An air cylinder's rod, 1,500 a year, links the piston to a coupler. Datum: the floor of the coupler's threaded hole; mm.
- Coupler: #10-32 hole, 11 deep, threaded for the outer 9.5. A 3.2 jam nut follows. The rod must land on the floor, which sets the piston's position.
- Piston: front face at 80.35, with a 4.8 pilot 2 deep, then a #6-32 thread ending 9.7 from that face.
- Between them it slides in a 4.80 bushing and a seal made for a 4.76 rod. The seal's free lip is 4.4 across. The rod is pushed through both, piston end first, and must not cut the lip.
- With the rod fully in and at rest, the bushing starts at 18.7.
- It must be held against turning at assembly.
- Load 160 N pushing, 142 N pulling. Damp air.

A sliding seal in damp air asks for a smooth rod that resists rust, so I use 303 stainless, centreless ground to 4.76 mm and then threaded at both ends.

The coupler end has a plain 3.6 mm point, 3 mm long, ahead of its #10-32 thread. The point passes inside the thread and lands on the hole's floor. From there to the piston's shoulder is 82.35 mm.

The piston end is a #6-32 stud, 3.5 mm across, so it goes through the 4.4 mm lip without touching. A 20 degree ramp at the shoulder then opens the lip. The neck beside the shoulder is 2.6 mm, and the pull puts 142/5.3 = 27 MPa on it.

Two flats, 3.9 mm apart and 15 to 18.2 mm from the point, take a 5/32 in spanner. With the rod fully in and at rest, they end 0.5 mm short of the bushing.

The part in CadQuery (millimetres):

```python
"""Piston rod. The point of the 10-32 end is at z = 0, and the 6-32 stud for the piston at the other."""

import cadquery as cq

INCH = 25.4
STROKE = 1 * INCH
EXTENDED = 10  # how far the rod stands out of its retracted place
BREAK = 0.25  # chamfer that only breaks an edge
LEAD_IN = 0.5  # length of the chamfer that leads into each thread
UNC_6_D = 3.5
BUMPER_H = 0.12 * INCH
SPOOL_L = 17.3
TUBE_FROM = 49.5
SPIGOT_L = 6.2
SEAL_RAMP_L, SEAL_RAMP_H = 0.55, 0.2  # 20 degree lead-in of the rod's shoulder
ROD_D = 4.76
ROD_ENGAGED = 11
DOG_D, DOG_L = 3.6, 3  # the rod's point lands on the floor of the coupler's hole, and so sets the piston's place
ROD_FLATS, ROD_FLATS_AT, ROD_FLATS_L = 3.9, 15, 3.2
STUD_L, STUD_NECK_D, STUD_NECK_L, STUD_NECK_R = 6.5, 2.6, 1.5, 0.5
PISTON_PILOT_L = 2
OVERTRAVEL = 2.5  # the piston's spare travel at each end: the slide's end bumpers give 0.4 at the rated speed and 1.7 unthrottled, and the coupler 0.2
PLATE_Y = -BUMPER_H - EXTENDED
ROD_Y = PLATE_Y + SPOOL_L - ROD_ENGAGED
PISTON_Y = TUBE_FROM + SPIGOT_L + OVERTRAVEL + STROKE - EXTENDED
ROD_L = PISTON_Y + PISTON_PILOT_L - ROD_Y  # from its tip to the shoulder of its stud


def half_section(*corners):
    """The sketch that a round piece is revolved from: corners as (diameter, z)."""
    return cq.Workplane("XZ").polyline([(d / 2, z) for d, z in corners]).close()


end = ROD_L + STUD_L
rod = half_section(
    (0, 0), (DOG_D - 2 * BREAK, 0), (DOG_D, BREAK), (DOG_D, DOG_L - LEAD_IN), (ROD_D, DOG_L),
    (ROD_D, ROD_L - SEAL_RAMP_L), (ROD_D - 2 * SEAL_RAMP_H, ROD_L),
    (UNC_6_D, ROD_L), (UNC_6_D, end - LEAD_IN), (UNC_6_D - 2 * LEAD_IN, end), (0, end),
).revolve(360, (0, 0), (0, 1))

neck_section = (
    cq.Sketch()
    .push([((STUD_NECK_D + ROD_D) / 2, ROD_L + STUD_NECK_L / 2)])
    .rect(ROD_D, STUD_NECK_L)
    .reset()
    .vertices()
    .fillet(STUD_NECK_R)
)
neck = cq.Workplane("XZ").placeSketch(neck_section).revolve(360, (0, 0), (0, 1))

flats = (
    cq.Workplane("XY", origin=(0, 0, ROD_FLATS_AT))
    .rarray(1, ROD_FLATS + ROD_D, 1, 2)
    .rect(ROD_D, ROD_D)
    .extrude(ROD_FLATS_L)
)

result = rod.cut(neck).cut(flats)
```
